This piece softens the steel top of an ironing board, between the metal and a tight cloth cover 0.5 mm thick. It must let steam through to the 10 mm vents below and stand the heat of ironing.

The cover's outside follows these corners (x, ±y, radius, in mm): (432, 0, 900), (407, 180, 35), (270, 188, 1200), (−500, 188, 450), (−700, 134, 1000), (−830, 80, 45), (−846, 0, 200). The steel is flat to 5 mm inside that line, then bends down with a 4.5 mm outside radius to an upright side. The cloth must run over the edge without a ridge. We build 150,000 boards a year, one piece in each.

A flat sheet of foam does this job: it gives under the iron and lets steam through. It is cut in one stroke on a steel-rule die, so the piece has no shape except its outline.

The foam is 3 mm thick and ends 8 mm inside the cover's outline, 3 mm short of the steel's bend. Thickness and step are equal on purpose. The cloth leaves the foam's top edge and falls in one quarter round of 7.5 mm inside radius, which meets the steel just where its upright side begins. Foam carried further out would push into that curve and show as a ridge under the cloth.

CAD program (FreeCAD, mm):

```python
"""Pad."""

import FreeCAD as App
import Part
from FreeCAD import Vector

HALF_WIDTH = 188
HALF_OUTLINE = [(432, 0, 900), (407, 180, 35), (270, HALF_WIDTH, 1200), (-500, HALF_WIDTH, 450), (-700, 134, 1000), (-830, 80, 45), (-846, 0, 200)]
OUTLINE = HALF_OUTLINE + [(x, -y, r) for x, y, r in HALF_OUTLINE[-2:0:-1]]
SHOULDER_R = 8
PAD_T = 3


def outward(start, end):
    """Unit normal pointing out of a counterclockwise outline's side."""
    return Vector(end.y - start.y, start.x - end.x, 0).normalize()


def outline(inset=0):
    """The top in plan, made smaller all round by inset."""
    points = [Vector(x, y, 0) for x, y, r in OUTLINE]
    arcs = []
    for i, (x, y, r) in enumerate(OUTLINE):
        corner = points[i]
        n1 = outward(points[i - 1], corner)
        n2 = outward(corner, points[(i + 1) % len(points)])
        centre = corner - (n1 + n2) * (r / (1 + n1.dot(n2)))
        middle = (n1 + n2).normalize()
        arcs.append([centre + n * (r - inset) for n in (n1, middle, n2)])
    edges = []
    for i, (start, middle, end) in enumerate(arcs):
        edges.append(Part.LineSegment(arcs[i - 1][2], start).toShape())
        edges.append(Part.Arc(start, middle, end).toShape())
    return Part.Face(Part.Wire(edges))


result = outline(SHOULDER_R).extrude(Vector(0, 0, PAD_T))
Part.show(result)
```
